- Inside a model van's light body, this piece joins both side walls to a mounting strip and keeps the walls square.
- Datum: the strip's top face at its centre; y across the van, z up.
- Strip: plywood, 307 mm long and 24 wide.
- On the strip, keep free: locating holes 14.4 mm across at y = ±108 and nuts at y = ±135.
- Walls: 1.5 mm card, inner faces at y = ±153.5.
- Height available: 180 mm.
- Load: someone lifts the whole 9 kg vehicle by its body. That is 44 N for each of two such pieces.
- Indoors, occasionally damp.
- Two a year.

Both walls are card, so a card rib glues to them well and bends with them. It is cut flat from 1.5 mm sheet and folded, which needs a knife and a rounded edge to fold it over.

The rib is 150 mm high. Flaps 22 mm wide fold back along both walls. Each has about 2,900 mm² of glue; half of 44 N on that is under 0.01 MPa, so a hand-made joint is ample.

A foot folds over the strip's full 24 mm width. It is 192 mm long and ends at y = ±96, clear of the locating holes and nuts. A large window with 20 mm corners removes nearly half of the panel's area. It leaves a frame 28 to 35 mm wide, which still keeps the corners square.

CAD program (build123d, mm):

```python
"""Body rib. Stands on a mounting strip.

Here x runs across the van, y up from the strip's top face, and z forward from the strip's rear edge, 12 mm behind the brief's datum.
"""

from math import hypot
from build123d import *

CARD = 1.5
GLUE_FLAP = 22
CARD_R = 3.5  # creases are folds over a form
BODY_W = 310
STRIP_W = 24
RIB_FOOT_HALF = 96
CUT = Mode.SUBTRACT


def outline(points, plane=Plane.XY):
    """A closed sketch through the points; a third number rounds that corner."""
    area = sum(a[0] * b[1] - b[0] * a[1] for a, b in zip(points, [*points[1:], points[0]]))
    with BuildSketch(plane) as sketch:
        Polygon(*[tuple(p[:2]) for p in (points if area > 0 else points[::-1])], align=None)
        for x, y, radius in (p for p in points if len(p) == 3):
            fillet(sketch.vertices().sort_by_distance((x, y, 0))[0], radius)
    return sketch.sketch


def block(xs, ys, zs, radius=0, mode=Mode.ADD):
    """A box between the limits, with its upright edges rounded."""
    with BuildSketch(Plane.XY.offset(min(zs))) as sketch, Locations((sum(xs) / 2, sum(ys) / 2)):
        size = abs(xs[1] - xs[0]), abs(ys[1] - ys[0])
        RectangleRounded(*size, radius) if radius else Rectangle(*size)
    extrude(sketch.sketch, abs(zs[1] - zs[0]), mode=mode)


def both(half, middle=0):
    return middle - half, middle + half


def fold(plane, a, b, angle=90, t=CARD, r=CARD_R):
    """Folds the sheet that lies on the plane along its edge a to b (the sheet to the left).
    Gives the plane of the flange, with x from b to a, and y away from the fold."""
    a, b = plane.from_local_coords(a), plane.from_local_coords(b)
    along = (b - a).normalized()
    hinge = Axis(a + plane.z_dir * (r + t), -along)
    edge = Plane(b, x_dir=-along, z_dir=plane.z_dir.cross(along))
    revolve(outline([(0, 0), ((b - a).length, 0), ((b - a).length, t), (0, t)], edge), hinge, angle)
    inward = plane.z_dir.rotate(Axis((0, 0, 0), -along), angle)
    return Plane(b + (plane.z_dir - inward) * (r + t), x_dir=-along, z_dir=inward)


def glue_flap(plane, a, b, tapers=(10, 10)):
    length = hypot(b[0] - a[0], b[1] - a[1])
    flap = [(0, 0), (length, 0), (length - tapers[0], GLUE_FLAP), (tapers[1], GLUE_FLAP)]
    extrude(outline(flap, fold(plane, a, b)), CARD)


FOLD_R = CARD + CARD_R
ROOF_HALF = BODY_W / 2 - FOLD_R

half, height = ROOF_HALF - CARD, 150
with BuildPart() as rib:
    extrude(outline([(-half, FOLD_R), (half, FOLD_R), (half, height), (-half, height)]), CARD)
    glue_flap(Plane.XY, (half, FOLD_R + 4), (half, height))
    glue_flap(Plane.XY, (-half, height), (-half, FOLD_R + 4))
    foot = fold(Plane.XY, (-RIB_FOOT_HALF, FOLD_R), (RIB_FOOT_HALF, FOLD_R))
    extrude(outline([(0, 0), (2 * RIB_FOOT_HALF, 0), (2 * RIB_FOOT_HALF - 8, STRIP_W - FOLD_R), (8, STRIP_W - FOLD_R)], foot), CARD)
    block(both(half - 30), (35, height - 28), (0, CARD), 20, CUT)

result = rib.part
```
